Needed 120,000 times a year, this shaft carries a drive wheel of a robot vacuum and turns it from the last gear. Measured outward from the gear case's inboard face, two bushes with 4 mm bores sit at -8 to -5 mm and at 11.8 to 14.8 mm, the outer one in a blind boss. The gear takes 5.9 to 11.7 mm. The wheel's hub lies inboard, from -8.2 to -19.8 mm, with the middle of its 34 mm radius tread at -10.3 mm. The shaft enters through the inner bush from the gear side, and the wheel goes on last. The case floor at 2.3 mm has a 4.8 mm hole. A 24.8 mm gear turns on a centre 15.3 mm away, between 2.7 and 5.5 mm. The peak torque is 0.45 N m, with 18 N radially and 11 N sideways at the tread.

Both the wheel and the gear must grip without a key, and one end has to pass through a finished bush. I make the shaft 4 mm across and 31.6 mm long, but step the wheel's seat down to 3.5 mm, so that its raised knurl slips through the 4 mm bore. The gear's seat stays at 4 mm and is knurled too.

A collar, 5.4 mm across and 1.2 mm thick, rests over the case floor with 0.2 mm of play and keeps the shaft from sliding out on the wheel's side. It can't be much larger, as the neighbouring gear's teeth pass 0.18 mm from it.

The side force rules the strength: 11 N × 34 mm, with 38 N mm from the radial load, makes about 410 N mm at the step, or roughly 100 MPa of bending in 3.5 mm steel. The peak torque adds 53 MPa of shear, which makes about 135 MPa together. Cold-heading steel C10C bears that. Heading forms the collar and the smaller seat from wire without turning, which suits this volume. Zinc keeps off rust.

The part in CadQuery (millimetres):

```python
"""Wheel axle. Knurled where wheel and gear are pressed on; both knurls are drawn plain."""

import cadquery as cq

AXLE_D = 4
AXLE = (-17, 14.6)
AXLE_COLLAR = (5.4, 2.5, 3.7)
AXLE_BOSS = 8
WHEEL_SEAT_D = 3.5  # with its knurl it passes through the axle's bush


def axle_profile():
    d, low, high = AXLE_COLLAR
    r, seat, step = AXLE_D / 2, WHEEL_SEAT_D / 2, -AXLE_BOSS - 0.2
    return [
        (0, AXLE[0]),
        (seat - 0.3, AXLE[0]),
        (seat, AXLE[0] + 0.5),
        (seat, step - 0.3),
        (r, step),
        (r, low),
        (d / 2, low),
        (d / 2, high),
        (r, high),
        (r, AXLE[1] - 0.4),
        (r - 0.3, AXLE[1]),
        (0, AXLE[1]),
    ]


axle = (
    cq.Workplane("XZ")
    .polyline(axle_profile())
    .close()
    .revolve(360, (0, 0, 0), (0, 1, 0))
)

result = axle
```
